We need a link that stops the kiosk's front door at 110° and lets it shut freely. It works underneath the door, near the hinges, where nobody trips over it.

Measure from the hinge axis with the door shut. One pin is on the door, 158 mm to the left and 22.5 mm forward. The other is on the frame, 158 mm to the left and 22.5 mm to the rear. Each pin is a sleeve of 12 mm diameter and 11 mm length, hanging down, with a 16 mm washer below it.

Worst case: somebody leans on the open door with 120 N at its free edge, 788 mm from the hinges. The floor below is mopped. Quantity: 200 a year.

Shut, the pins are 45 mm apart; at 110° they are 284.7 mm apart. A flat bar with a hole for the door's pin and a long slot for the frame's pin covers both, and the slot's end is the stop.

At 110° the bar's line passes 72 mm from the hinge, so the lean pulls with 120 × 788 / 72 = 1,310 N. The bar is 36 mm wide and 10 mm thick. Beside the slot 2 × 11.8 × 10 mm remain, which see 5.6 MPa, so strength is ample.

- Hole and slot are 12.4 mm wide, for free turning on 12 mm sleeves.
- The slot begins 3 mm before the shut position, so that it never holds the door open.
- The thickness leaves 1 mm of play along the sleeves, and the washers retain the bar.

It is laser-cut from S235 plate and zinc-plated against mop water.

CAD program (build123d, mm):

```python
"""Door stay. The bar's origin is the centre of its hole for the door's pin, on its lower face; with the door shut, y points to the rear and z up.
HINGE_AT and STAY_PADS are measured from the middle of the shut door's front, at floor level."""

from build123d import *

CUT = Mode.SUBTRACT
WIDTH = 780
DEPTH = 895
SKIN = 1.5
GAP = 2
DOOR_DEPTH = 43
FRONT = DOOR_DEPTH + GAP
MID = (FRONT + DEPTH) / 2
CASTOR_H = 160
TUBE = 40
FRAME_Y = (DEPTH - FRONT) / 2 - SKIN - TUBE / 2
HINGE_AT = (WIDTH / 2 + 8, DOOR_DEPTH + GAP / 2)
DOOR_SWING = 110
STAY_X = 240
STAY_W = 36
STAY_T = 10
SLEEVE_D = 12
SLEEVE_H = 11
STAY_PADS = [Pos(STAY_X, y, CASTOR_H) for y in (DOOR_DEPTH / 2, MID - FRAME_Y)]  # under the door, under the frame
STAY_SLEEVES = [at * Pos(0, 0, -SLEEVE_H) for at in STAY_PADS]


def stay_span(swing):
    """The distance between the stay's two sleeves when the door stands open by swing."""
    on_door, on_frame = (at.position - Vector(HINGE_AT) for at in STAY_SLEEVES)
    return (on_door.rotate(Axis.Z, swing) - on_frame).length


play, near, far = 0.4, stay_span(0) - 3, stay_span(DOOR_SWING)
with BuildPart() as stay:
    with BuildSketch():
        SlotCenterPoint((0, far / 2), (0, far), STAY_W)
        Circle((SLEEVE_D + play) / 2, mode=CUT)
        SlotCenterPoint((0, (near + far - play / 2) / 2), (0, near), SLEEVE_D + play, mode=CUT)
    extrude(amount=STAY_T)

result = stay.part
```
